This is the rearmost cover of a servo motor. It holds the encoder, keeps coolant out (IP65) and lets a fitter turn the encoder by at least 5° either way to set its index pulse.

Measure from the joint, z = 0, rearward positive, with 90° on top:

- Motor side: bore 72 H7, 17 mm deep, in a face 92 mm across; M4 threads, 11 mm deep, on an 81 mm circle at 45, 135, 225 and 315°.
- Encoder's carrier: seats at z = −7 with a pilot of 54.98 mm, 2 mm long; three M3 screws on a 62 mm circle at 30, 150 and 270° reach 5 mm in.
- Encoder: 50 mm across, up to z = 29, with its cable leaving at the rear.
- M23 plug, upright on top: flange 25 mm square, body 19.8 mm, M2.5 screws on a 19.8 mm square, pins reaching 6 mm in.

The coupling bears 0.2 mm of offset over four joints. End before z = 105. 1,500 a year.

A closed cup with a flange and a plug pad is a natural casting: A356, gravity die cast, then turned and milled.

The spigot is 71.98 mm h7, and inside it a 55 mm H7 bore takes the carrier. Both are close fits, as every play moves the encoder off the shaft. An O-ring on the spigot seals the joint and still lets the housing turn.

For the index pulse, the 11 mm thick flange has four curved slots, 5.5° to each side. They lie outside the O-ring, so they need no seal. Two notches in the joint help to prise it open.

The cup is 63 mm across, tapering to 60, and 69 mm long. That leaves about 1 mm around the encoder and room behind it for the cable to bend up to the plug, centred at z = 52.5. The plug sits on a flat 29.5 mm from the axis, with an O-ring recess. Its four M2.5 threads lie outside that O-ring and run through the wall, about 6 mm thick there, into the cup, so the screws go in with thread lock, which seals them. Eleven ribs run along the cup; the pad takes the place of a twelfth.

The part in build123d (millimetres):

```python
"""Encoder housing."""

import functools
import math
from build123d import *

STOCK = 1  # on the cut faces of the castings
SPIGOT_LENGTH, SPIGOT_PLAY = 7, 0.08
ENCODER_PLAY = 0.02  # on the four pilots from the rear shield to the encoder, which keep the coupling in line
GROOVE_WIDTH = 2.7
GROOVE_DEPTH = 1.65
GROOVE_AT = 3.4
FACE_CORD = 1.5
FACE_RECESS = 1.15
SIGNAL_RING = 20.5
PRY_ANGLES, PRY_WIDTH, PRY_REACH, PRY_DEPTH, PRY_CORNER = (65, 245), 10, 3, 1.5, 2  # notches for prising the housing off
PITCH = {2.5: 0.45, 3: 0.5, 4: 0.7, 6: 1, 8: 1.25}
TAP_DRILL = {2.5: 2.05, 3: 2.5, 4: 3.3, 6: 5, 8: 6.8}
CLEARANCE = {2.5: 2.9, 3: 3.4, 4: 4.5, 6: 6.6}
DRILL_POINT = 140
CORNERS = (45, 135, 225, 315)
POST_THREAD = 6
THROAT_D = 92
RIBS, RIB_TOP, RIB_FLANK = 12, 2.6, 9
THROAT_REGISTER = 72
CAP_CIRCLE = 81
CAP_SLOT_ARC = 5.5
CAP_FLANGE, CAP_LENGTH, CAP_D, CAP_END_D = 11, 69, 63, 60
CAP_PLUG_AT, CAP_FLAT, CAP_PAD_WIDTH = 52.5, 29.5, 26
CAP_REGISTER, CAP_INSIDE, CAP_INSIDE_END, CAP_FLOOR = 55, 53.5, 50.5, 4
CARRIER_PILOT = 2
CARRIER_CIRCLE = 62
CARRIER_SCREWS = (30, 150, 270)
SIGNAL_FLANGE = 25
SIGNAL_HOLES = 19.8
SIGNAL_HOLE = 20


def polar(radius, angle):
    return radius * math.cos(math.radians(angle)), radius * math.sin(math.radians(angle))


def on_circle(diameter, angles):
    return [polar(diameter / 2, a) for a in angles]


def on_square(pitch):
    return [(x * pitch / 2, y * pitch / 2) for x, y in ((1, 1), (-1, 1), (-1, -1), (1, -1))]


def slope(angle):
    return math.tan(math.radians(angle))


def rounded(points, closed=True):
    """The corners as (x, y, radius of the arc that ends there): a corner with a third number becomes an arc, positive to the left."""
    path = []
    for k, p in enumerate(points):
        if len(p) == 2 or not closed and k in (0, len(points) - 1):
            path.append((p[0], p[1], 0))
            continue
        corner = Vector(p[:2])
        back, on = ((Vector(q[:2]) - corner).normalized() for q in (points[k - 1], points[(k + 1) % len(points)]))
        reach = p[2] / math.tan(math.acos(back.dot(on)) / 2)
        start, end = corner + back * reach, corner + on * reach
        path += [(start.X, start.Y, 0), (end.X, end.Y, math.copysign(p[2], on.cross(back).Z))]
    return path


def outline(points, plane=Plane.XY):
    """A closed outline; a third number rounds that corner."""
    path = rounded(points)
    with BuildSketch(plane) as sketch:
        with BuildLine():
            for a, b in zip(path, path[1:] + path[:1]):
                RadiusArc(a[:2], b[:2], -b[2]) if b[2] else Line(a[:2], b[:2])
        make_face()
    return sketch.sketch


def turned(points, arc=360):
    """A body of revolution about z from (radius, z) corners."""
    with BuildPart() as body:
        revolve(outline(points, Plane.XZ), Axis.Z, arc)
    return body.part


def ring(bore, outside, start, end):
    return turned([(bore / 2, start), (outside / 2, start), (outside / 2, end), (bore / 2, end)])


def drill_depth(size, thread):
    return thread + 3 * PITCH[size]


def drill_tip(diameter):
    return diameter / 2 / slope(DRILL_POINT / 2)


def drilled(diameter, depth):
    """A blind hole, from z = 0 downward."""
    return turned([(0, 0), (diameter / 2, 0), (diameter / 2, -depth), (0, -depth - drill_tip(diameter))])


def tapped(size, thread):
    """A blind tapped hole, from z = 0 downward."""
    core, depth = TAP_DRILL[size], drill_depth(size, thread)
    return turned([(0, 0), (size / 2, 0), (size / 2, -thread), (core / 2, -thread), (core / 2, -depth), (0, -depth - drill_tip(core))])


def facing(origin, way):
    """A place whose z points the given way."""
    return Location(Plane(origin, z_dir=way))


def radial(angle, distance, z):
    """A place on the side of a round piece: its z points outward, its y along the axis."""
    return Location(Plane((*polar(distance, angle), z), x_dir=(*polar(1, angle + 90), 0), z_dir=(*polar(1, angle), 0)))


def spigot(register, root, way, play=SPIGOT_PLAY):
    """Contour of a sealed spigot from its end to its root, with the lead-in for the bore."""
    r, end = (register - play) / 2, root + way * SPIGOT_LENGTH
    return [(r - 0.4, end), (r, end - way), (r, root)]


def groove(register, root, way):
    middle = root + way * GROOVE_AT
    return ring(register - 2 * GROOVE_DEPTH, register + 2, middle - GROOVE_WIDTH / 2, middle + GROOVE_WIDTH / 2)


def face_recess(bore):
    """The seat of an O-ring in a face, from z = 0 downward: the faces close metal to metal."""
    return ring(0, bore + 2 * FACE_CORD, -FACE_RECESS, 0)


def pry_notches(rim):
    """What is cut from a cover's joint face at z = 0, at a rim of that diameter"""
    with BuildPart() as notches:
        with BuildSketch():
            with PolarLocations(rim / 2, len(PRY_ANGLES), PRY_ANGLES[0]):
                RectangleRounded(2 * PRY_REACH, PRY_WIDTH, PRY_CORNER)
        extrude(amount=PRY_DEPTH)
    return notches.part


def gusset(root, start, end):
    """A drafted rib along +x; start and end are (radius of its crest, z)."""
    with BuildPart() as rib:
        sections = []
        for crest, z in (start, end):
            foot = RIB_TOP / 2 + (crest - root) * slope(RIB_FLANK)
            sections.append(outline([(root, -foot), (crest, -RIB_TOP / 2), (crest, RIB_TOP / 2), (root, foot)], Plane.XY.offset(z)))
        loft(sections, ruled=True)
    return rib.part


def pad(width, root, start, end, flare=0):
    """A flat, drafted pad along +x; start and end are (distance of its face, z)."""
    with BuildPart() as block:
        sections = []
        for face, z in (start, end):
            half = width / 2 - (z - start[1]) * slope(1)
            foot = half + (face - root) * slope(flare)
            sections.append(outline([(root, -foot), (face, -half), (face, half), (root, foot)], Plane.XY.offset(z)))
        loft(sections, ruled=True)
    return block.part


SEAT_AHEAD, SEAT_CORNER, SEAT_DEPTH = SIGNAL_FLANGE / 2 + 2, 4, 8


def plug_seat(width, length):
    """What is cut away for a signal plug: a flat that runs out to the rear, its bore, the O-ring's recess and four threads."""
    with BuildPart() as seat:
        with BuildSketch():
            with Locations((0, length / 2 - SEAT_AHEAD)):
                RectangleRounded(width, length, SEAT_CORNER)
        extrude(amount=15)
        add([drilled(SIGNAL_HOLE, SEAT_DEPTH), face_recess(SIGNAL_RING)])
        with Locations(*on_square(SIGNAL_HOLES)):
            add(ring(0, 2.5, -8, 0))
    return seat.part


CAP_FRONT_FACE = [(CAP_INSIDE / 2 - 1, -SPIGOT_LENGTH), *spigot(THROAT_REGISTER, 0, -1, ENCODER_PLAY), (THROAT_D / 2 + 2, 0)]
CAP_BORE = [(CAP_REGISTER / 2 + 0.5, -SPIGOT_LENGTH), (CAP_REGISTER / 2, 0.5 - SPIGOT_LENGTH), (CAP_REGISTER / 2, CARRIER_PILOT + 1 - SPIGOT_LENGTH),
            (CAP_INSIDE / 2 - 1, CARRIER_PILOT + 1 - SPIGOT_LENGTH)]


@functools.cache
def encoder_housing_casting():
    rim = -SPIGOT_LENGTH - STOCK
    with BuildPart() as casting:
        add(turned([(0, rim), (THROAT_REGISTER / 2 + STOCK, rim), (THROAT_REGISTER / 2 + STOCK + 0.2, -STOCK), (THROAT_D / 2, -STOCK),
                    (THROAT_D / 2 - 0.3, CAP_FLANGE, 0.6), (CAP_D / 2, CAP_FLANGE, 2), (CAP_END_D / 2, CAP_LENGTH, 1), (0, CAP_LENGTH)]))
        with PolarLocations(0, RIBS - 1, 90 + 360 / RIBS, 360 - 360 / RIBS):
            add(gusset(CAP_END_D / 2 - 2, (THROAT_D / 2 - 0.9, CAP_FLANGE - 0.5), (CAP_END_D / 2 - 0.1, CAP_LENGTH - 1.2)))
        add(Rot(0, 0, 90) * pad(CAP_PAD_WIDTH + 2, CAP_FLAT - 9, (CAP_FLAT + 2 * STOCK, CAP_FLANGE - 1), (CAP_FLAT + STOCK - 0.2, CAP_LENGTH - 1.5), flare=38))
        add(turned([(0, rim), (CAP_INSIDE / 2, rim), (CAP_INSIDE_END / 2, CAP_LENGTH - CAP_FLOOR, 3), (0, CAP_LENGTH - CAP_FLOOR)]), mode=Mode.SUBTRACT)
    return casting.part


with BuildPart() as cap:
    add(encoder_housing_casting())
    add(turned([*CAP_FRONT_FACE, (CAP_FRONT_FACE[-1][0], -10), (CAP_FRONT_FACE[0][0], -10)]), mode=Mode.SUBTRACT)
    add(turned([*CAP_BORE, (0, CAP_BORE[-1][1]), (0, CAP_BORE[0][1])]), mode=Mode.SUBTRACT)
    add(groove(THROAT_REGISTER, 0, -1), mode=Mode.SUBTRACT)
    with BuildSketch():  # slots for the screws
        for angle in CORNERS:
            SlotArc(Edge.make_circle(CAP_CIRCLE / 2, start_angle=angle - CAP_SLOT_ARC, end_angle=angle + CAP_SLOT_ARC), CLEARANCE[4])
    extrude(amount=CAP_FLANGE, mode=Mode.SUBTRACT)
    with Locations(*[facing((x, y, -SPIGOT_LENGTH), (0, 0, -1)) for x, y in on_circle(CARRIER_CIRCLE, CARRIER_SCREWS)]):
        add(tapped(3, POST_THREAD), mode=Mode.SUBTRACT)
    with Locations(radial(90, CAP_FLAT, CAP_PLUG_AT)):
        add(plug_seat(CAP_PAD_WIDTH, CAP_LENGTH), mode=Mode.SUBTRACT)
    add(pry_notches(THROAT_D), mode=Mode.SUBTRACT)

result = cap.part
```
